- The rear hinge plate of a grab's shell: it joins the shell to its main pin.
- Datum: the pin's axis. The pin is 79.8 mm and turns with the shell.
- The shell's stiffening tube, 90 mm in diameter, runs through the plate 126 mm outward and 52 mm up.
- The shell's skin is 10 mm thick, rolled to a mean radius of 315 mm about a point 246 mm outward and 184 mm down, and ends at the tube. The plate is to be welded to both.
- The frame's hinge boss turns 1 mm from its inner face. On the outer face, a catch 69 mm wide that stops the pin turning is welded between pin and tube, up to 81 mm from the axis.
- 95 kN from the pin in a full grip; 175 kN when one shell bites alone.
- 300 a year.

The eye decides the material. With a 55 mm radius round an 80 mm bore it has 15 mm of wall; at 30 mm thick, 175,000 / (2 x 15 x 30) = 194 MPa on average. At the edge of a pin hole the peak is two to three times that, above the yield of S355. Wear steel of 450 HB takes it without a thicker eye, and can be welded warm.

The outline wraps the tube at 66 mm radius, leaving 21 mm of plate round it, then runs out in a short tail through the skin, so the weld ends gradually. Between eye and tube the waist is 85 mm wide, drawn in with 80 mm radii, and carries the catch with 8 mm to spare at each side.

Plasma cuts 30 mm plate cheaply, but its edge can lean by 1 mm at this thickness, and the tube's hole leaves a gap of only 0.2 mm all round. That hole is therefore cut to 86 mm and bored to 90.4 mm before the tube goes in. The pin bore waits until the shell is welded and is then machined in line with the other plates, with a 1 mm lead-in for the pin.

The model, in build123d:

```python
"""Hinge support."""

import math
from build123d import *

def polar(centre, radius, angle):
    return centre[0] + radius * math.cos(math.radians(angle)), centre[1] + radius * math.sin(math.radians(angle))


def heading(a, b):
    return math.degrees(math.atan2(b[1] - a[1], b[0] - a[0]))


ROOT = 0.2  # gap left all round for a weld where a piece passes through a plate
LEAD = 1
BACK, BACK_R = (246, -184), 330  # the arc of the shell's back
TUBE_D = 90
TUBE_ANGLE = 117
SKIN_T = 10
SKIN_SUNK = 10
NOSE_R = SKIN_SUNK + SKIN_T + TUBE_D / 2
TUBE = polar(BACK, BACK_R - NOSE_R, TUBE_ANGLE)
WRAP_R = 66  # the plate closes round the tube
TAIL_ANGLE, TAIL_IN, TAIL_OUT = 102, 305, 324  # and runs out through the skin
EYE_R = 55  # the eye round the main pin
SUPPORT_T = 30
SUPPORT_WAIST = 80
PIN_D = 80


def outline(*bends):
    """A face bounded by arcs (x, y, r) and the tangents between them, anticlockwise: r = 0 is a corner, r < 0 a hollow."""
    runs = []
    for a, b in zip(bends, bends[1:] + bends[:1]):
        way = heading(a, b) + math.degrees(math.asin(max(-1, min(1, round((a[2] - b[2]) / math.dist(a[:2], b[:2]), 12)))))
        runs.append((polar(a, a[2], way - 90), polar(b, b[2], way - 90), polar((0, 0), 1, way)))
    with BuildSketch() as flat:
        with BuildLine():
            for bend, (_, start, way), (end, far, _) in zip(bends, runs[-1:] + runs, runs):
                if bend[2]:
                    TangentArc(start, end, tangent=way)
                if math.dist(end, far) > 1e-3:
                    Line(end, far)
        make_face()
    return flat.sketch


def hollow(a, b, radius):
    """The hollow arc that touches the bends a and b from outside."""
    span, first, second = math.dist(a[:2], b[:2]), a[2] + radius, b[2] + radius
    return *polar(a, first, heading(a, b) - math.degrees(math.acos((first**2 + span**2 - second**2) / (2 * first * span)))), -radius


def section(*points):
    """Half the section of a round piece, from its (diameter, z) corners."""
    with BuildSketch(Plane.XZ) as half:
        Polygon(*[(d / 2, z) for d, z in points], align=None)
    return half.sketch


def mouths(d, length):
    """A bore from z = 0 to length, with a lead-in at both ends."""
    return [(d + 2 * LEAD, 0), (d, LEAD), (d, length - LEAD), (d + 2 * LEAD, length)]


def pin_bore(d, length):
    add(Solid.revolve(section((0, 0), *mouths(d, length), (0, length)).face(), 360, Axis.Z), mode=Mode.SUBTRACT)


HINGE_EYE = (0, 0, EYE_R)
WRAP = (*TUBE, WRAP_R)
TAIL = ((*polar(BACK, TAIL_IN, TAIL_ANGLE), 0), (*polar(BACK, TAIL_OUT, TAIL_ANGLE), 0))
bore = PIN_D

with BuildPart() as plate:
    extrude(outline(HINGE_EYE, hollow(HINGE_EYE, WRAP, SUPPORT_WAIST), WRAP, *TAIL, WRAP, hollow(WRAP, HINGE_EYE, SUPPORT_WAIST)), SUPPORT_T)
    with Locations(TUBE):
        Hole(TUBE_D / 2 + ROOT)
    pin_bore(bore, SUPPORT_T)

result = plate.part
```
